A freezer door shuts itself when left less than 90° open, and stays put from there to 115°. A spring presses this part, which turns with the door, up against a fixed cam on the hinge pin.

- Hinge pin: 9.95 mm across.
- Fixed cam, in PA6: two opposite lobes 11 mm high on a ring 15.9 to 22.1 mm across. Each has a left-hand ramp of 40 mm lead over 99°, then a flat crest of 35°.
- Sleeve in the door: bore at least 23.6 mm, with two opposite keyways at least 5 mm wide and 29.6 mm across. At 90° open, the keyways line up with the points where the fixed ramps meet their crests.
- Spring: 21 mm outside, 15 mm inside, pressing from below with 165 N at shut and 283 N on the crests.
- Travel: 10 mm along the pin.
- Closing torque: at least 1 N m before friction.
- 3,000 a year, greased once.

Spring force has to become closing torque, so this cam repeats the fixed cam's two lobes and meets them ramp to ramp. With 40 mm of lead, the torque at shut is 165 N x 40 mm / 2π = 1.05 N m before friction. At the ring's mean radius the slope is 40 / (2π x 9.5) = 0.67, far steeper than greased plastic needs to slide back.

It is moulded in acetal, which runs well on the PA6 of its partner. The helical faces come straight from the tool.

The ramps span 99° but the door uses 90°. At shut the lobes are still 1 mm short of bottoming, so the spring keeps pushing. The 35° crests cover the last 25° of opening. Ramps and crests meet in line with the keys, which puts the change at 90°.

The body is a cup 22.6 mm across, with a 2.5 mm floor for the spring and a 10.2 mm bore. Two keys, 4.8 mm wide and 12 mm high, slide in the door's keyways.

The part in CadQuery (millimetres):

```python
"""Sliding cam."""

import cadquery as cq

SIDES = (-1, 1)
WALL = 2.5
DRAFT = 1
PIN_D = 10
CAM_D = 22.6
CAM_H = 13
CAM_LEAD = 40
CAM_RAMP = 99
CAM_FLAT = 35
LOBE_H = CAM_LEAD * CAM_RAMP / 360
KEY_L = 29
KEY_W = 4.8


def pad(w, h, depth, r, taper=DRAFT):
    """A drafted block on a rectangle about the origin, with corner radius r."""
    return cq.Workplane("XY").rect(w, h).extrude(depth, taper=taper).edges("not #Z").fillet(r)


def turned(profile):
    return cq.Workplane("XZ").polyline(profile).close().revolve(360, (0, 0, 0), (0, 1, 0))


def face_cam():
    """A cup under z = 0 with two lobes: the ramps turn the door shut, and on the flat crests it stands open."""
    r, bore = CAM_D / 2, PIN_D / 2 + 0.1
    section = [(bore - 1, -1), (r + 1, -1), (r + 1, LOBE_H), (bore - 1, LOBE_H)]

    # flat crest, with a drafted end face
    drafted = (
        cq.Workplane("XY")
        .box(60, 30, 60, centered=(True, False, True))
        .rotate((0, 0, 0), (1, 0, 0), -DRAFT)
        .rotate((0, 0, 0), (0, 0, 1), -CAM_FLAT)
    )
    crest = (
        cq.Workplane("XZ")
        .polyline(section)
        .close()
        .revolve(CAM_FLAT, (0, 0, 0), (0, -1, 0))
        .intersect(drafted)
    )

    # ramp, falling from the crest to z = 0
    helix = cq.Wire.makeHelix(CAM_LEAD, LOBE_H, r, lefthand=True).rotate(
        cq.Vector(0, 0, 0), cq.Vector(1, 0, 0), 180
    )
    ramp = cq.Workplane("XZ").polyline(section).close().sweep(helix, isFrenet=True)
    lobe = crest.union(ramp)

    cup = [
        (bore, -CAM_H),
        (r, -CAM_H),
        (r - 0.25, LOBE_H + 1),
        (r - 3.35, LOBE_H + 1),
        (r - 3.6, WALL - CAM_H),
        (bore, WALL - CAM_H),
    ]
    return (
        cq.Workplane("XY")
        .circle(CAM_D / 2 + 2)
        .extrude(-CAM_H)
        .union(lobe)
        .union(lobe.rotate((0, 0, 0), (0, 0, 1), 180))
        .intersect(turned(cup))
    )


cam = face_cam()  # keyed to the door
key = pad(6, KEY_W, CAM_H - 1, 0.5, 0.5)
for s in SIDES:
    cam = cam.union(key.translate((s * (KEY_L / 2 - 3), 0, -CAM_H)))

result = cam
```
